One piece must carry the motion of a cam on the right wall across a switch box to two forks that move the blades.

It turns about a cross axis, in 8.2 mm bores that start 110.5 mm either side of centre; the right one is blind at 120.3 mm. The forks have straight slots 9 mm wide and stand 48 mm right and 28 mm left of centre. They need a round bar parallel to the axis, 33 mm from it, that swings about 61 degrees. The cam's two ears push from either side, about 16 mm from the axis, and reach inwards to 100 mm from centre. A fixed stop catches the same part 25 to 28 mm from the axis.

When the switch opens, each fork may strike with an estimated 330 N. Greased, indoors; 2,000 a year.

Bores, forks and ears can all work on one round rod, so I bend the whole crank from 8 mm bar: two journals, two legs and the cross bar, with no joints to work loose. The rod has 0.5 mm on each side in the forks' slots.

The legs stand 102.5 mm from centre, so the ears overlap the right one by 6.5 mm. Bends have a centre-line radius of 8 mm, one rod diameter, and end just where the bores begin. The journals run to 120 mm, which gives 9.5 mm of bearing and 0.3 mm before the blind end.

Two blows of 330 N bend the cross bar by about 22 N m. With a section modulus of 50 mm³ that is 440 MPa, and mild steel would stay bent. I therefore use 23MnB4, hardened to 32 HRC after bending, straightened and zinc plated.

The model, in FreeCAD:

```python
"""Crank."""

import math

import FreeCAD as App
import Part
from FreeCAD import Vector

ROD, THROW, CRANK_LEG, CRANK_END = 8, 33, 102.5, 120


def both_legs(leg):
    return [(-x, z) for x, z in reversed(leg)] + leg


CRANK_PATH = [Vector(x, y, 0) for x, y in both_legs([(CRANK_LEG, THROW), (CRANK_LEG, 0), (CRANK_END, 0)])]
points = CRANK_PATH
radius = ROD
d = ROD

# Straight runs joined by an arc at each right-angled corner
edges = []
start = points[0]
for before, corner, after in zip(points, points[1:], points[2:]):
    back = (before - corner).normalize()
    ahead = (after - corner).normalize()
    arc_start = corner + back * radius
    arc_mid = corner + (back + ahead) * (radius * (1 - math.sqrt(0.5)))
    arc_end = corner + ahead * radius
    edges.append(Part.LineSegment(start, arc_start).toShape())
    edges.append(Part.Arc(arc_start, arc_mid, arc_end).toShape())
    start = arc_end
edges.append(Part.LineSegment(start, points[-1]).toShape())
path = Part.Wire(edges)

profile = Part.Wire([Part.makeCircle(d / 2, points[0], points[1] - points[0])])
rod = path.makePipeShell([profile], True, False)

result = rod
Part.show(result)
```
